- Needed: 400,000 a year, two per craft, for a 26.5 g indoor quadcopter with four rotors.
- Turns anticlockwise seen from above and blows downward.
- Lift: at least 9.3 g (0.091 N) each at full throttle.
- Drive: a 3.7 V motor, 60,000 rpm unloaded, 1.0 mN m at stall, rated 0.3 mN m.
- Heights from the floor, on the rotor axis; mm. The plain steel shaft is 0.8 in diameter and ends at z = 22.
- Below: the fixed motor holder, top at z = 17.75 and radius 3.8, with supports up to z = 17.25 beyond it and three fixed hooks up to z = 17.5, at radius 4.6 to 5.6. The shaft has 0.1 end play.
- Around: a guard ring of inner radius 16.9, top at z = 23. The blades must stay below that edge.
- It strikes curtains and furniture, and is pulled off and replaced by hand.

A DC motor gives most power at half its unloaded speed, here 30,000 rpm, so the blades are pitched to load it to about there: 28 mm a turn, or 21° at three quarters of the radius. Toward the root the angle is held at 27°.

The diameter is 30.7 mm, leaving about 1.5 mm to the ring. Four blades give about 246 mm² of area. At 29,000 rpm the required lift then needs a mean lift coefficient near 0.7. Two such blades would need 1.4, which is likely to stall at this size.

Injection-moulded PP bends when it hits things. Blades 0.74 to 0.78 mm thick fill reliably, at some cost in drag. Each blade pulls outward with about 4 N at 30,000 rpm, only about 1 MPa at its root.

In the hub, three flats 0.36 mm from the axis grip the 0.4 mm radius shaft over 3.2 mm. The bore narrows to a seat at the shaft's end, which sets the hub 0.45 mm above the holder.

The model, in build123d:

```python
"""Propeller CCW; z = 0 is the hub's rim, 18.9 mm above the floor."""

import functools
import math
from build123d import *

WALL = 0.8                                   # nominal, of the hub's outer wall
MOTOR_L = 15
MOTOR_Z = 2
MOTOR_TOP = MOTOR_Z + MOTOR_L
SHAFT_D, SHAFT_OUT = 0.8, 5
LEAD_IN = 0.3
PROP_R, PROP_Z = 15.35, 18.9
HUB_R, HUB_BAND, HUB_DOME, HUB_FLAT = 3.5, 3, 2, 0.9
HUB_BOSS_R, HUB_BOSS_LOW, HUB_ROOF = 1.2, -0.7, (4, 3.1)
HUB_BORE, HUB_GRIP = SHAFT_D + 0.06, SHAFT_D - 0.08   # three flats press on the 0.8 mm motor shaft and yield into the room between them
HUB_VENT, HUB_SEAT = 0.6, MOTOR_TOP + SHAFT_OUT - PROP_Z   # the bore narrows to a seat for the shaft's end
TRAILING, TIP_ROUND = -1.1, 1.2
BLADE_PITCH, BLADE_STEEPEST = 28, 27         # mm a turn, which loads the motor to its greatest power at full throttle; degrees at the root
BLADE_Z = 1.7                                # the middle of a blade's chord above the hub's rim
BLADE = [(2, 2.75, 0.78), (4.5, 4.15, 0.78), (7, 4.7, 0.78), (10, 4.45, 0.76), (12.7, 3.75, 0.75), (15.5, 2.55, 0.74)]
BLADE_EDGE, CAMBER = 0.22, 0.05
AEROFOIL = [(0, 0), (0.1, 0.47), (0.22, 0.85), (0.38, 1), (0.6, 1), (0.8, 1), (0.92, 0.85), (0.97, 0.5), (1, 0)]


def radial(angle, origin=(0, 0, 0)):
    """The upright plane at that angle: its x is the radius, its y the height."""
    a = math.radians(angle)
    return Plane(origin, x_dir=(math.cos(a), math.sin(a), 0), z_dir=(math.sin(a), -math.cos(a), 0))


def outline(plane, points):
    """A closed polygon on that plane."""
    return Face(Wire.make_polygon([plane.from_local_coords(p) for p in points]))


def turned(points):
    """A solid of revolution about z through (radius, height) points."""
    with BuildPart() as part:
        revolve(outline(Plane.XZ, points), Axis.Z)
    return part.part


def blade_line(radius, lead, thickness, offset, past=0.05):
    """Along a blade's section from its trailing edge; offset is +1 for its back, -1 for its face and 0 for its mean line."""
    slope = min(BLADE_PITCH / (math.tau * radius), math.tan(math.radians(BLADE_STEEPEST)))
    chord, points = lead - TRAILING, []
    for share, swell in AEROFOIL:
        along = (share - 0.5) * (chord + 2 * past)
        mean = BLADE_Z + along * slope + CAMBER * chord * (1 - (2 * along / chord) ** 2)
        high = (BLADE_EDGE + swell * (thickness - BLADE_EDGE)) * math.hypot(1, slope)
        points.append(Vector(radius, (lead + TRAILING) / 2 + along, mean + offset * high / 2))
    return points


def blade_curve(points):
    return Edge.make_spline(points, parameters=[share for share, _ in AEROFOIL])


def blade_section(row):
    back, face = blade_line(*row, 1), blade_line(*row, -1)
    return Face(Wire([blade_curve(back), Edge.make_line(back[-1], face[-1]), blade_curve(face), Edge.make_line(face[0], back[0])]))


def hub_room():
    """The hollow of the hub, open below."""
    inner = HUB_R - WALL + 0.05
    return turned([(HUB_BOSS_R, HUB_BOSS_LOW), (inner, HUB_BOSS_LOW), (inner - 0.07, HUB_ROOF[1]), (HUB_BOSS_R + 0.6, HUB_ROOF[0] - 0.15), (HUB_BOSS_R + 0.08, HUB_ROOF[0])])


@functools.cache
def propeller():
    """Four blades that turn anticlockwise, seen from above."""
    with BuildPart() as blade:
        loft([blade_section(row) for row in BLADE])
        with BuildSketch() as plan:
            with BuildLine():
                edge = Spline([(r, lead) for r, lead, *_ in BLADE])
                Polyline(edge @ 1, (BLADE[-1][0], TRAILING), (BLADE[0][0], TRAILING), edge @ 0)
            make_face()
            Circle(PROP_R, mode=Mode.INTERSECT)
            fillet([v for v in plan.vertices() if v.X > PROP_R - 1 and abs(v.Y) > 0.5], TIP_ROUND)
        extrude(amount=HUB_BAND + 1, both=True, mode=Mode.INTERSECT)
    top, bore = HUB_BAND + HUB_DOME, hub_bore()
    with BuildPart() as prop:
        with BuildSketch(radial(-35)):
            with BuildLine():
                Polyline((HUB_FLAT, top), (0, top), (0, HUB_BOSS_LOW), (HUB_BOSS_R, HUB_BOSS_LOW), (HUB_BOSS_R + 0.3, 0), (HUB_R, 0), (HUB_R, HUB_BAND))
                Bezier((HUB_R, HUB_BAND), (HUB_R, top - 0.8), (HUB_R - 1.2, top - 0.2), (HUB_FLAT, top))
            make_face()
        revolve(axis=Axis.Z)
        with PolarLocations(0, 4):
            add(blade.part)
        add(hub_room(), mode=Mode.SUBTRACT)
        add(bore, mode=Mode.SUBTRACT)
    return prop.part


def hub_bore():
    top, r, vent, mouth = HUB_BAND + HUB_DOME, HUB_BORE / 2, HUB_VENT / 2, HUB_BORE / 2 + 0.2
    round_bore = turned([(0, HUB_BOSS_LOW), (mouth, HUB_BOSS_LOW), (r, HUB_BOSS_LOW + LEAD_IN), (r, HUB_SEAT - r + vent), (vent, HUB_SEAT), (vent, top), (0, top)])
    with BuildPart() as bore:
        for z, flat in ((HUB_BOSS_LOW, mouth + 0.1), (HUB_BOSS_LOW + 1.5 * LEAD_IN, HUB_GRIP / 2), (top, HUB_GRIP / 2)):
            with BuildSketch(Plane.XY.offset(z)):
                RegularPolygon(flat, 3, major_radius=False)
        loft(ruled=True)
        add(round_bore, mode=Mode.INTERSECT)
    return bore.part


with BuildPart() as prop:
    add(propeller())

result = prop.part
```
